A clockwork mains timer sits behind the front panel of an ozone generator, in the stream of ozone. Enclose it from behind. 4,000 a year.

Datum: the rear face of the timer's mounting plate, on the shaft's axis. The plate is 58 mm round, with ears 9 wide for two screws 64 apart, one above and one below. These 3.9 mm tapping screws come through from the front and reach 10.8 mm behind the datum. The movement is 50 mm in diameter and extends 22.8 back. Two live push-on tabs at 5 mm either side and 10 below the axis end 30.3 back; their wires must get out to the rear.

Stay within 31 mm of the axis sideways, and 65 behind the datum.

The same two screws that hold the timer can hold its enclosure, so I make it a cup that they draw against the plate. It is injection moulded in flame-retardant ABS, because live tabs are inside.

Outside it is 58 mm across, like the plate, with 2 mm walls. That leaves about 2 mm round the movement. The cup is 48 mm deep, so 15.7 mm remains behind the tabs for push-on sleeves and the turn of the wires.

Two bosses, 13 mm deep, take the 10.8 mm of screw in 3 mm pilots. The wires leave by a 14 x 4 mm slot in the end wall, level with the tabs; silicone closes it after wiring. One degree of draft lets the cup off its core.

The part in CadQuery (millimetres):

```python
"""Timer box. Shields the timer from the stream of ozone; the two front screws draw it against the timer's plate."""

import cadquery as cq

TIMER_PITCH = 64
TIMER_EAR = 9
BOX_D, BOX_DEPTH, BOX_BOSS, BOX_PILOT = 58, 48, 13, 3
TIMER_TABS = [(-5, -10), (5, -10)]
WALL, DRAFT = 2, 1

box = (
    cq.Workplane("XY")
    .circle(BOX_D / 2)
    .extrude(BOX_DEPTH, taper=DRAFT)
    .faces(">Z")
    .edges()
    .fillet(1.5 * WALL)
)
ears = (
    cq.Workplane("XY")
    .slot2D(TIMER_PITCH + TIMER_EAR - 1, TIMER_EAR - 1, 90)
    .extrude(BOX_BOSS, taper=DRAFT)
)
room = (
    cq.Workplane("XY")
    .circle(BOX_D / 2 - WALL)
    .extrude(BOX_DEPTH - WALL, taper=DRAFT)
    .faces(">Z")
    .edges()
    .fillet(WALL / 2)
)
wires = (
    cq.Workplane("XY")
    .center(0, TIMER_TABS[0][1])
    .slot2D(14, 4)  # way out for the wires, closed with silicone once they are in
    .extrude(BOX_DEPTH)
)
pilot = cq.Solid.makeCone(BOX_PILOT / 2, BOX_PILOT / 2 + 0.13, BOX_BOSS)
pilots = (
    cq.Workplane("XY")
    .pushPoints([(0, -TIMER_PITCH / 2), (0, TIMER_PITCH / 2)])
    .eachpoint(lambda loc: pilot.moved(loc))
)

result = box.union(ears).cut(room).cut(wires).cut(pilots)
```
